The crawler is let down manholes on a rope, and this is the piece that the rope's snap hook clips into. It goes on the flat, upright tail of the hull. There the wall is solid nylon, 14 thick, with two 4.3 holes for M4 bolts on a level line, 29 to each side of the middle. The flat ends 6 above that line, lamps begin 42 from the middle, and their wires lie sunk in the face from 6 below the line.

Design for 125 N straight out from the tail. The hook's stock is up to 12 thick and must swing freely sideways. Stay within 45 of the tail face, or it will catch on pipe joints. It lives in dirty water, and the operator has to find it by lamplight against a black hull. We'll build 100 a year.

At 100 a year a printed part needs no tool, and nylon powder printing suits a closed ring. I lay the ring flat in the layers, so the rope pulls along them and not across them.

The ring is 8 mm thick on a 19 mm radius. Taken as a closed ring, 125 × 19 / π = 756 N mm at the hook, which is 15 MPa in an 8 mm round section, about a third of what sintered PA12 bears.

Its centre stands 12 mm off the tail. That leaves 20 mm between foot and ring for the 12 mm hook, and the whole eye ends 35 mm out.

The ring grows out of a foot 7 mm thick and 11 mm wide, which stays on the flat. The ring lies level, in the same plane as both bolts, so a straight pull loads them equally, 62.5 N each, and doesn't peel the foot off. The holes are 4.5 mm. Orange paint makes it easy to find.

The model, in CadQuery:

```python
"""Lowering eye, drawn lying on its foot: the tail's face is z = 0, the rope pulls toward +z, and the bolts' level line is x."""

import cadquery as cq

EYE_R = 19
EYE_WIRE = 8
EYE_OUT = 12
EYE_FOOT = 7
EYE_SCREW_X = 29
EYE_FOOT_W = 11
CLEAR = {2: 2.3, 2.5: 2.9, 3: 3.4, 4: 4.5}
SIDES = (-1, 1)

ring = (
    cq.Workplane("YZ")
    .moveTo(0, EYE_OUT - EYE_R)
    .circle(EYE_WIRE / 2)
    .revolve(360, (0, EYE_OUT), (1, EYE_OUT))
)
below = cq.Workplane("XY", origin=(0, 0, 1)).rect(4 * EYE_R, 4 * EYE_WIRE).extrude(-2 * EYE_R)

foot = (
    cq.Workplane("XY")
    .slot2D(2 * EYE_SCREW_X + EYE_FOOT_W, EYE_FOOT_W)
    .extrude(EYE_FOOT)
    .faces(">Z")
    .workplane(origin=(0, 0, EYE_FOOT))
    .pushPoints([(s * EYE_SCREW_X, 0) for s in SIDES])
    .hole(CLEAR[4])
)

result = ring.cut(below).union(foot)
```
